Inside the robot's turret, each of two cable bands ends in a clamp that must hang over a ring-shaped trough. Design the piece that holds the clamp.

All radii are from the turning axis. The turret offers a flat ledge with two M5 threads at 189 mm radius, 16 mm apart. The clamp's top lies flat in the plane of that ledge. It is fixed by two M4 screws from below, at 140 mm radius and 10 mm apart. The turret's wall begins beyond 205 mm.

The band carries six lines and swings with every turn. Allow 100 N at the clamp in any direction. The place is dry and closed, but out of reach once the robot is built, so nothing may work loose. Two per robot, 3,000 a year.

Ledge and clamp share one plane, so a straight strip joins them without a bend. It runs from 125 to 198 mm radius and is 28 mm wide.

The worst load is vertical: 100 N on a lever of 189 − 140 = 49 mm. Across the two 5.5 mm holes, 17 mm of width remains. In 4 mm plate that gives 4,900 / (17 × 4² / 6) = 108 MPa, under half the yield of S235.

The same 4 mm takes the clamp's M4 threads directly, so there are no nuts to hold in a place no hand reaches. Thread lock goes on all four screws.

At 3,000 a year a laser cuts the strip and its holes without a press tool. The threads are tapped, and the piece is tumbled and zinc plated.

The model, in CadQuery:

```python
"""Band hanger."""

import cadquery as cq


def grid(firsts, seconds):
    return [(a, b) for a in firsts for b in seconds]


def either(middle, half):
    return middle - half, middle + half


CLEAR = {3: 3.4, 4: 4.5, 5: 5.5, 6: 6.6, 8: 9, 10: 11, 16: 18, 20: 21}
BAND_R = 140
BAND_SCREWS = grid([BAND_R], either(0, 5))
HANGER, HANGER_T, HANGER_SCREWS = (125, 198, -14, 14, 4), 4, grid([189], either(0, 8))

x0, x1, y0, y1, corner_r = HANGER

hanger = (
    cq.Workplane("XY")
    .box(x1 - x0, y1 - y0, HANGER_T, centered=False)
    .translate((x0, y0, 0))
    .edges("|Z")
    .fillet(corner_r)
    .faces(">Z")
    .workplane(origin=(0, 0, 0))
    .pushPoints(BAND_SCREWS)
    .hole(4)
    .faces(">Z")
    .workplane(origin=(0, 0, 0))
    .pushPoints(HANGER_SCREWS)
    .hole(CLEAR[5])
)

result = hanger
```
